Inner carrier of a switch presser: it holds the battery and steadies the drive ahead of it. Datum: middle of the box; x right, y rear, z up, in mm.

- Cell: 15.6 by 27, lies along x at y 7.9, z -7.85, and comes out rearward. A sprung contact, 11 wide, folds over each end of its bay and presses with up to 8 N.
- Housing: 32 square inside; posts 4.2 across end at y -8.5, x ±10.2, z -11.6, for 2 mm screws from behind.
- Gear case: boss 3.6 square, end y 13.1, x 5.55, z 6.63, for a 1.6 mm screw; foot 2.2 thick, edge y -4.6, x 3.75, z -15.6 to -7.
- Back up: motor end x -12.35 (axis y 5.05, z 6.63); sensor back x -7.4 (axis y -6.4, z 0).
- Board: z 12.4 to 13.2, ends y 13.9; button x 6.5, lamp x 1.5.
- Rear cover's lip: 29.6 square inside, reaches forward to y 12.25; its sides are cut away below z 1.35, where the ends of the cell's bay come through.

A 26 N push at y -26 tilts the drive. Two 0.6 mm leads need holding. 200,000 yearly.

So many small supports in one place call for a single moulding, in ABS, with everything drawn forward or rearward so that the mould needs no slides. It parts at the front of the rear panel and along the underside, which leans 4 degrees so that the mould halves close without scraping.

The cell lies in a half-round bay 16 mm across with 0.9 mm walls. The end walls are 1.3 mm thick, with channels outside for the contacts. Two wells in the bay lead the screws to the housing's posts, so they are driven while the cell is out.

A panel 1.1 mm thick rises behind the drive. Its square socket takes the gear case's boss and resists the tilt: the push lifts the drive's front, which drives the boss rearward and down, and the foot forward onto the housing's front wall. A fork keeps the foot from moving sideways or rearward. Fingers back up motor and sensor. The motor's finger deepens from 2 to 5 mm toward its root, where it bends most. A shelf and two keepers hold the board's edge, clips take the leads, and plus and minus stand over the bay.

The part in FreeCAD (millimetres):

```python
"""Chassis. Cell bay, rear panel, and the ribs that hold drive, motor, position sensor, board and leads in place"""

import FreeCAD as App
import Part
from FreeCAD import Vector
from math import radians, sqrt, tan

CUBE = 34.5
EDGE_R = 2.5
RIM_WALL = 1.25
INNER_R = 0.8
DRAFT = 0.6
SHUT_OFF = 4  # lean of the edges along which a mould's parting steps
COVE = 0.5
LEAD_IN = 0.3
RIB = 1.1
POST_X = 10.2
POST_Z = -11.6
POST_END = -8.5
FIT_PLAY, RAMP = 0.1, 0.6  # play and lead-in of the ribs that locate drive and board
HALF = CUBE / 2
SEAM = HALF - EDGE_R
MOUTH = HALF - RIM_WALL
SLOPE, SHUT_SLOPE = tan(radians(DRAFT)), tan(radians(SHUT_OFF))
LIP_T = 1.1
LIP_PLAY = 0.1
LIP = MOUTH - LIP_PLAY
ARM_W = 7.2
MODULE = 0.3
LAST_MODULE = 0.4
MOTOR_TEETH = 8
FIRST_TEETH = (37, 9)
THIRD_TEETH = (38, 8)
OUTPUT_TEETH = (28, 18)
MESH_SET = 0.04  # the tooth forces take up 0.05 to 0.07 of play, so the axes stand this much closer: the contact ratio stays over 1.2 under load
FLOOR_T = 1.45
OUTPUT_AXIS = Vector(-6.4, 0, 0)
IDLER_ANGLE, MOTOR_ANGLE = 47, 12  # from one axis to the next
IDLER_AXIS = OUTPUT_AXIS + App.Rotation(Vector(0, 0, 1), IDLER_ANGLE).multVec(Vector(LAST_MODULE * (OUTPUT_TEETH[0] + THIRD_TEETH[1]) / 2 - MESH_SET, 0, 0))
MOTOR_AXIS = IDLER_AXIS + App.Rotation(Vector(0, 0, 1), MOTOR_ANGLE).multVec(Vector(MODULE * (FIRST_TEETH[0] + MOTOR_TEETH) / 2 - MESH_SET, 0, 0))
PLATE_T = 1.1
PLATE_END = -4.6
SIDE_PLAY = 0.15
CASE_BOSS_D = 3.6
CASE_CLEAR = 1.8
TIE_END = 13.1
SPLIT = ARM_W / 2 + SIDE_PLAY
MOTOR_FACE = SPLIT - PLATE_T
TIE_AT = (SPLIT + CASE_BOSS_D / 2, MOTOR_AXIS.y)
SENSOR_FACE = -SPLIT - FLOOR_T
MOTOR_FLATS = 8
MOTOR_L = 15
MOTOR_BOSS_D = 3.5
SENSOR_T = 2.2
ROTOR_D = 5.8
CELL_L = 27
CELL_Y, CELL_Z, BAY_D = 7.9, -7.85, 16
CHASSIS_END, CHASSIS_PLAY, BAY_WALL, END_WALL, TROUGH_END = 14, 0.1, 0.9, 1.3, 3
PANEL_T, PANEL_PLAY, GATE_ROOM = 1.1, 0.25, 0.55  # the panel's top edge carries the gate, and stands further from the cover's lip
WELL_D, WELL_FLOOR, WELL_CLEAR = 4.2, 1.2, 2.2  # screw wells
SHELF_W, SHELF_L, KEEPER_X, KEEPER_W = 8, 1.4, 10.5, 3  # a shelf under the board's rear edge and two keepers over it
FINGER_H, FINGER_ROOT_H, FINGER_PLAY, FORK_H, FORK_L = 2, 5, 0.04, 2.6, 1.4
TIE_SOCKET, TIE_HEAD_ROOM = 0.9, 3.4
BUTTON_X, LAMP_X, WINDOW_W = 6.5, 1.5, 2.2
SIGN_X, SIGN_Z, SIGN_L, SIGN_W, SIGN_H = 11, 3.5, 4, 0.9, 0.3  # plus and minus over the ends of the bay
CONTACT_T = 0.3
CONTACT_W = 11
CONTACT_Y = 13.7
BARB_H = 0.3
BARB_GRIP = 0.04
BOARD_T = 0.8
BOARD_Z = 12.4
BOARD_TOP = BOARD_Z + BOARD_T
LEAD_D = 0.6
CLIP_W = 2
CLIP_Y = -2.4
CROSS_CLIPS = (-5, 5)
RISER_X = 13.5
RISER_Z = -4.5
RIGHT = Vector(1, 0, 0)
REAR = Vector(0, 1, 0)
UP = Vector(0, 0, 1)
DOWN = Vector(0, 0, -1)
POSTS = [(side * POST_X, POST_Z) for side in (-1, 1)]


def inside(y):
    """Half the shell's inner width at y."""
    return MOUTH - (SEAM - y) * SLOPE


CHASSIS_HALF = inside(CHASSIS_END) - CHASSIS_PLAY
TROUGH_R = BAY_D / 2 + BAY_WALL
CHANNEL_W = CONTACT_W + 2 * (BARB_H - BARB_GRIP)
PANEL_TOP = LIP - LIP_T - GATE_ROOM


def tapered_box(x, z, size, tip_y, root_y, slope=SLOPE):
    """A rectangular block that has this size at tip_y and widens toward root_y."""
    w, h = size[0] / 2, size[1] / 2
    grow = (root_y - tip_y) * slope
    return Part.makeWedge(x - w, tip_y, z - h, z - h - grow, x - w - grow, x + w, root_y, z + h, z + h + grow, x + w + grow)


def tapered_post(x, z, radius, tip_y, root_y):
    """A round post that has this radius at tip_y and widens toward root_y."""
    length = root_y - tip_y
    return Part.makeCone(radius, radius + length * SLOPE, length, Vector(x, tip_y, z), REAR)


def rounded_box(x, z, width, height, radius, y, length):
    """A block that reaches from y to the rear, with its four long edges rounded."""
    box = Part.makeBox(width, length, height, Vector(x - width / 2, y, z - height / 2))
    return box.makeFillet(radius, [e for e in box.Edges if abs(e.CenterOfMass.y - y - length / 2) < 1e-4])


def upper_part(shape, point, normal):
    """What lies on the side of a plane that its normal points to."""
    space = Part.makeBox(4 * CUBE, 4 * CUBE, 2 * CUBE, Vector(-2 * CUBE, -2 * CUBE, 0))
    space.Placement = App.Placement(point, App.Rotation(UP, normal))
    return shape.common(space)


def chassis_outline(y):
    """The chassis's outline at y, with round lower corners."""
    half = CHASSIS_HALF - (CHASSIS_END - y) * SLOPE
    flat = CHASSIS_HALF - (EDGE_R - RIM_WALL)
    middle = flat + (half - flat) * sqrt(0.5)
    return Part.Wire([
        Part.LineSegment(Vector(half, y, HALF), Vector(half, y, -flat)).toShape(),
        Part.Arc(Vector(half, y, -flat), Vector(middle, y, -middle), Vector(flat, y, -half)).toShape(),
        Part.LineSegment(Vector(flat, y, -half), Vector(-flat, y, -half)).toShape(),
        Part.Arc(Vector(-flat, y, -half), Vector(-middle, y, -middle), Vector(-half, y, -flat)).toShape(),
        Part.LineSegment(Vector(-half, y, -flat), Vector(-half, y, HALF)).toShape(),
        Part.LineSegment(Vector(-half, y, HALF), Vector(half, y, HALF)).toShape(),
    ])


def bay_block(radius, envelope):
    """A block round the cell, half round at the front, with draft up to its square rear end."""
    rise = (CHASSIS_END - CELL_Y) * SLOPE
    top, bottom = Vector(-HALF, CELL_Y, CELL_Z + radius), Vector(-HALF, CELL_Y, CELL_Z - radius)
    front = Part.Arc(top, Vector(-HALF, CELL_Y - radius, CELL_Z), bottom).toShape()
    back = Part.makePolygon([bottom, Vector(-HALF, CHASSIS_END, CELL_Z - radius - rise), Vector(-HALF, CHASSIS_END, CELL_Z + radius + rise), top])
    profile = Part.Face(Part.Wire([front] + back.Edges))
    return profile.extrude(Vector(2 * HALF, 0, 0)).common(envelope)


def cell_bay():
    """The cell's bay, open to the rear and underneath, with the two screw wells and the notches for the contacts' folds."""
    half_length = CHASSIS_HALF - END_WALL
    bay = bay_block(BAY_D / 2, tapered_box(0, 0, (2 * (half_length - CUBE * SLOPE), 2 * CUBE), CHASSIS_END - CUBE, CHASSIS_END))
    bay = bay.makeFillet(COVE, [e for e in bay.Edges if abs(e.CenterOfMass.x) > CELL_L / 2 and e.CenterOfMass.y < CHASSIS_END - COVE])
    inset = (CHASSIS_END - TROUGH_END) * SLOPE
    opening = tapered_box(0, (CELL_Z - HALF) / 2, (2 * (half_length - inset), HALF + CELL_Z - 2 * inset), TROUGH_END, CHASSIS_END)
    opening = opening.makeFillet(COVE, [e for e in opening.Edges if abs(e.CenterOfMass.x) > CELL_L / 2 and abs(e.CenterOfMass.y - TROUGH_END) < 1e-4])
    wells = [tapered_post(x, z, WELL_D / 2, POST_END + WELL_FLOOR, CELL_Y) for x, z in POSTS]
    notches = Part.makeBox(CUBE, CHASSIS_END - CONTACT_Y, CHANNEL_W, Vector(-HALF, CONTACT_Y, CELL_Z - CHANNEL_W / 2))
    return bay.fuse(opening).removeSplitter().multiFuse(wells + [notches]).removeSplitter()


def contact_place(side):
    """Where a contact lies: its origin on the floor of the channel, at the rear edge of the bay's end wall."""
    turn = App.Placement(Vector(0, 0, 0), App.Rotation(REAR, 90 - 90 * side))
    return turn * App.Placement(Vector(inside(CONTACT_Y) - CHASSIS_PLAY - CONTACT_T, CONTACT_Y, side * CELL_Z), App.Rotation(UP, -DRAFT))


def finger(x, z, size, root_y, tip_y, face=None):
    """A rib that reaches forward; its tip has a lead-in on the side that face points to."""
    blade = tapered_box(x, z, size, tip_y, root_y)
    if face:
        tip_edges = [e for e in blade.Edges if abs(e.CenterOfMass.y - tip_y) < 1e-4]
        blade = blade.makeChamfer(min(RAMP, min(size) / 2), [max(tip_edges, key=lambda e: e.CenterOfMass.dot(face))])
    return blade


def motor_finger():
    """The finger behind the motor, over its boss and tags; it deepens toward its root."""
    top, tip_y = MOTOR_AXIS.y + MOTOR_FLATS / 2, MOTOR_AXIS.x + MOTOR_BOSS_D / 2
    blade = finger(MOTOR_FACE - MOTOR_L - FINGER_PLAY - RIB / 2, top - FINGER_ROOT_H / 2, (RIB, FINGER_ROOT_H), CHASSIS_END, tip_y, RIGHT)
    return upper_part(blade, Vector(0, tip_y, top - FINGER_H), Vector(0, FINGER_ROOT_H - FINGER_H, CHASSIS_END - tip_y))


def tie_head_room():
    """The counterbore for the tie screw's head in the chassis's panel."""
    return Part.makeCylinder(TIE_HEAD_ROOM / 2, PANEL_T, Vector(TIE_AT[0], TIE_END + PANEL_T, TIE_AT[1]), REAR)


panel_half, roof = LIP - LIP_T - PANEL_PLAY, CELL_Z + BAY_D / 2 + (CHASSIS_END - CELL_Y) * SLOPE
block = bay_block(TROUGH_R, Part.makeLoft([chassis_outline(CHASSIS_END), chassis_outline(CHASSIS_END - CUBE)], True, True))
bay, head_room, bracket = cell_bay(), tie_head_room(), motor_finger()
trough_ribs = [
    # finger behind the position sensor
    finger(SENSOR_FACE - SENSOR_T - SIDE_PLAY - RIB / 2, -FINGER_H, (RIB, 2 * FINGER_H), CELL_Y, OUTPUT_AXIS.x + ROTOR_D / 2, RIGHT),
    # fork round the foot of the gear case
    finger(SPLIT, POST_Z, (2 * PLATE_T + RIB, RIB), TROUGH_END, PLATE_END),
    *[finger(SPLIT + side * (PLATE_T + FIT_PLAY + RIB / 2), POST_Z, (RIB, FORK_H), TROUGH_END, PLATE_END - FORK_L, Vector(-side, 0, 0)) for side in (-1, 1)],
    # clips for the black lead across the bay's front, and for both cell leads up its right end
    *[finger(x, CELL_Z + side * (LEAD_D + BAY_WALL) / 2, (CLIP_W, BAY_WALL), TROUGH_END, CLIP_Y, Vector(0, 0, -side)) for x in CROSS_CLIPS for side in (-1, 1)],
    *[finger(RISER_X + side * (LEAD_D + BAY_WALL / 2 + FINGER_PLAY), RISER_Z, (BAY_WALL, CLIP_W), TROUGH_END, CLIP_Y, Vector(-side, 0, 0)) for side in (-1, 1)],
]
panel_ribs = [
    # shelf under the board's rear edge, and the two keepers over that edge
    finger(0, BOARD_Z - FINGER_PLAY - RIB / 2, (SHELF_W, RIB), CHASSIS_END, CHASSIS_END - SHELF_L, UP),
    *[finger(side * KEEPER_X, BOARD_TOP + FIT_PLAY + BAY_WALL / 2, (KEEPER_W, BAY_WALL), CHASSIS_END, CHASSIS_END - SHELF_L, DOWN) for side in (-1, 1)],
]

# the underside rises toward the front for the mould's shut-off
chassis = upper_part(block, Vector(0, CHASSIS_END, -CHASSIS_HALF), Vector(0, SHUT_SLOPE, 1))

# screw wells
post_r = WELL_D / 2 + BAY_WALL
chassis = chassis.multiFuse([tapered_post(x, z, post_r, POST_END, TROUGH_END) for x, z in POSTS]).removeSplitter()
chassis = chassis.makeFillet(COVE, [e for e in chassis.Edges if abs(abs(e.CenterOfMass.x) - POST_X) < post_r and e.CenterOfMass.y > CELL_Y - TROUGH_R])
chassis = chassis.multiFuse(trough_ribs).removeSplitter()
chassis = chassis.cut(bay)
for x, z in POSTS:
    chassis = chassis.cut(Part.makeCylinder(WELL_CLEAR / 2, WELL_FLOOR, Vector(x, POST_END, z), REAR))

# channels for the contacts
for side in (-1, 1):
    channel = Part.makeBox(END_WALL, CUBE, CHANNEL_W, Vector(0, -CUBE / 2, -CHANNEL_W / 2))
    channel.Placement = contact_place(side)
    chassis = chassis.cut(channel)

# rear panel, with windows for the reset button and the lamp
panel = Part.makeBox(2 * panel_half, PANEL_T, PANEL_TOP - roof, Vector(-panel_half, CHASSIS_END, roof))
panel = panel.makeFillet(INNER_R, [e for e in panel.Edges if abs(e.CenterOfMass.x) > panel_half - 1e-4 and e.CenterOfMass.z > PANEL_TOP - 1e-4])
for x in (BUTTON_X, LAMP_X):
    panel = panel.cut(rounded_box(x, PANEL_TOP, WINDOW_W, 2 * (PANEL_TOP - BOARD_Z - BOARD_T / 2), INNER_R, CHASSIS_END, PANEL_T))
chassis = chassis.fuse(panel).removeSplitter()

# cove at the panel's foot
foot = Vector(-panel_half, CHASSIS_END, roof + BAY_WALL)
cove = Part.Face(Part.makePolygon([
    foot,
    foot + Vector(0, -2 * COVE, -2 * COVE * SLOPE),
    foot + Vector(0, PANEL_T / 2, -BAY_WALL / 2),
    foot + Vector(0, 0, 2 * COVE),
    foot,
])).extrude(Vector(2 * panel_half, 0, 0))
cove = cove.makeFillet(COVE, [e for e in cove.Edges if e.CenterOfMass.distanceToPoint(Vector(0, foot.y, foot.z)) < 1e-4])
chassis = chassis.fuse(cove).removeSplitter()

chassis = chassis.fuse(bracket).removeSplitter()
bracket_x = bracket.BoundBox.Center.x
chassis = chassis.makeFillet(COVE, [e for e in chassis.Edges if abs(e.CenterOfMass.y - CHASSIS_END) < 1e-4 and abs(e.CenterOfMass.x - bracket_x) < RIB])
chassis = chassis.multiFuse(panel_ribs).removeSplitter()

# polarity of the cell
signs = [Part.makeBox(SIGN_L, SIGN_H, SIGN_W, Vector(x - SIGN_L / 2, CHASSIS_END + PANEL_T, SIGN_Z - SIGN_W / 2)) for x in (-SIGN_X, SIGN_X)]
signs.append(Part.makeBox(SIGN_W, SIGN_H, SIGN_L, Vector(SIGN_X - SIGN_W / 2, CHASSIS_END + PANEL_T, SIGN_Z - SIGN_L / 2)))
chassis = chassis.multiFuse(signs).removeSplitter()

# socket for the gear cover's tie boss
socket_w, mouth = CASE_BOSS_D + FIT_PLAY, TIE_END - TIE_SOCKET
boss_w = socket_w + 2 * BAY_WALL
chassis = chassis.fuse(rounded_box(*TIE_AT, boss_w, boss_w, BAY_WALL, mouth, CHASSIS_END - mouth)).removeSplitter()
for grow, depth, slope in ((0, TIE_SOCKET, 0), (LEAD_IN, 2 * LEAD_IN, -1)):
    chassis = chassis.cut(tapered_box(*TIE_AT, (socket_w + 2 * grow, socket_w + 2 * grow), mouth, mouth + depth, slope))
chassis = chassis.cut(Part.makeCylinder(CASE_CLEAR / 2, PANEL_T, Vector(TIE_AT[0], TIE_END, TIE_AT[1]), REAR))
chassis = chassis.cut(head_room)

result = chassis.removeSplitter()
Part.show(result)
```
